Buried in the laminated core of an alternator's rotor, this bar is the nut for two bolts that hold down a wedge between the field coils. It lies in a hole 25.4 mm square and 460 mm long, parallel to the shaft, whose outer face is 102 mm from the shaft's axis and whose ends are closed by plates; the core is a stack of 0.5 mm sheets. Two M12 bolts of class 10.9 come in radially through 13.5 mm holes, 88 mm either side of mid-length, end 80.4 mm from the axis and are tightened to 45 kN each, against a pull of 59 kN on the wedge at 120% speed. Nobody can reach the bar once the rotor is closed, and 1,200 are needed a year.

Thin sheets can't hold a thread, so the bolts need a steel nut behind them that can neither turn nor get lost. I use bright 25 mm square bar of C45, sawn and tapped. In the 25.4 mm hole it slides in by hand but can't turn.

One bar serves both bolts and runs the core's full length. The pull doesn't reach its ends: spreading at 45 degrees through 25 mm of depth, each bolt's 45 kN bears on about 62 mm of the core. Less the 13.5 mm hole, that is 1,400 mm2 and about 32 MPa, on some 120 sheets, which they carry easily. A nut 25 mm long would lean on only fifty sheets, at 93 MPa.

The length also finds the holes. At 459 mm the bar can shift by 0.5 mm either way between the end plates, less than the 0.75 mm of play that the bolts have in their 13.5 mm holes. So the bolts find the threads, provided that the bar went in the right way round: a quarter turn out, it slides in just as easily and shows the bolts a plain face. Look for the threads through the bolt holes before the end plates go on.

The bolts engage from 102 down to 80.4 mm: 21.6 mm, or 1.8 diameters. The M12 threads go right through, and the bolt ends stay 3.4 mm inside the bar.

The model, in CadQuery:

```python
"""Wedge nut bar."""

import cadquery as cq

CORE_Z0 = 305
CORE_Z1 = 765
WEDGE_BOLT_ZS = (-88, 88)
NUT_BAR, NUT_BAR_RS = 25, (77, 102)

# lies in a punched hole of the core, shut in by the damper plates
bar = (
    cq.Workplane("YZ", origin=(NUT_BAR_RS[0], 0, 0))
    .rect(NUT_BAR, CORE_Z1 - CORE_Z0 - 1)
    .pushPoints([(0, z) for z in WEDGE_BOLT_ZS])
    .circle(12 / 2)  # tapped M12
    .extrude(NUT_BAR_RS[1] - NUT_BAR_RS[0])
)

result = bar
```
